Screws press a transformer's coils down from the steel channel that clamps the upper yoke. We need the part that gives each screw its thread. It stands inside the channel, on the lower flange, which is 7 mm thick and has a 14 mm hole for the screw.

The screw is M12 × 55. When set, its tip is 3.5 mm below the flange's underside, so the underside of its head is 44.5 mm above the flange's top. A thin M12 nut, 6 mm high, locks it against the top of your part. Leave at least 5 mm between nut and head for later tightening.

The hole's centre is 22.6 mm from the channel's web and 30.4 mm from the flange's free edge. The force is 4 kN cold and 6.7 kN hot, and pushes the part up, away from the flange. The surroundings are hot, dry air in a closed tank. Annual quantity: 3,600.

The flange alone would give 7 mm of thread, so I stand a round boss on it and weld it all round, since the screw tries to lift it off.

It is sawn from 25 mm bright bar of S235, which welds well. That diameter gives the lock nut, about 21 mm across its corners, a full seat, and leaves 10 mm to the web for the welding torch.

The boss is 32 mm high. With the 6 mm nut on top, 6.5 mm remains under the screw's head for tightening.

Only the upper part is threaded. The lower 18 mm is drilled out to 14 mm, in line with the flange's hole, so the heat of the seam at the foot doesn't reach and distort the thread. Above the drill's point about 13 mm of M12 thread is left, more than the screw's diameter. At 6.7 kN that is 6,700 / (π × 12 × 13) = 14 MPa of shear.

The part in build123d (millimetres):

```python
"""Pressure boss. Bored clear at its foot, so that the heat of the seam doesn't reach the thread."""

from math import radians, tan
from build123d import *

BOSS_D = 25
PRESS_BOSS_H, PRESS_BOSS_CLEAR, DRILL_POINT = 32, 18, 118
CLEAR = {4: 4.5, 5: 5.5, 8: 9, 10: 11, 12: 14, 16: 18}
ON = (Align.CENTER, Align.CENTER, Align.MIN)


def ring(outside, bore, height):
    with BuildPart() as piece:
        with BuildSketch():
            Circle(outside / 2)
            Circle(bore / 2, mode=Mode.SUBTRACT)
        extrude(amount=height)
    return piece.part


with BuildPart() as boss:
    add(ring(BOSS_D, 12, PRESS_BOSS_H))  # tapped M12
    Cylinder(CLEAR[12] / 2, PRESS_BOSS_CLEAR, align=ON, mode=Mode.SUBTRACT)
    with Locations((0, 0, PRESS_BOSS_CLEAR)):
        Cone(CLEAR[12] / 2, 0, CLEAR[12] / 2 / tan(radians(DRILL_POINT / 2)), align=ON, mode=Mode.SUBTRACT)

result = boss.part
```
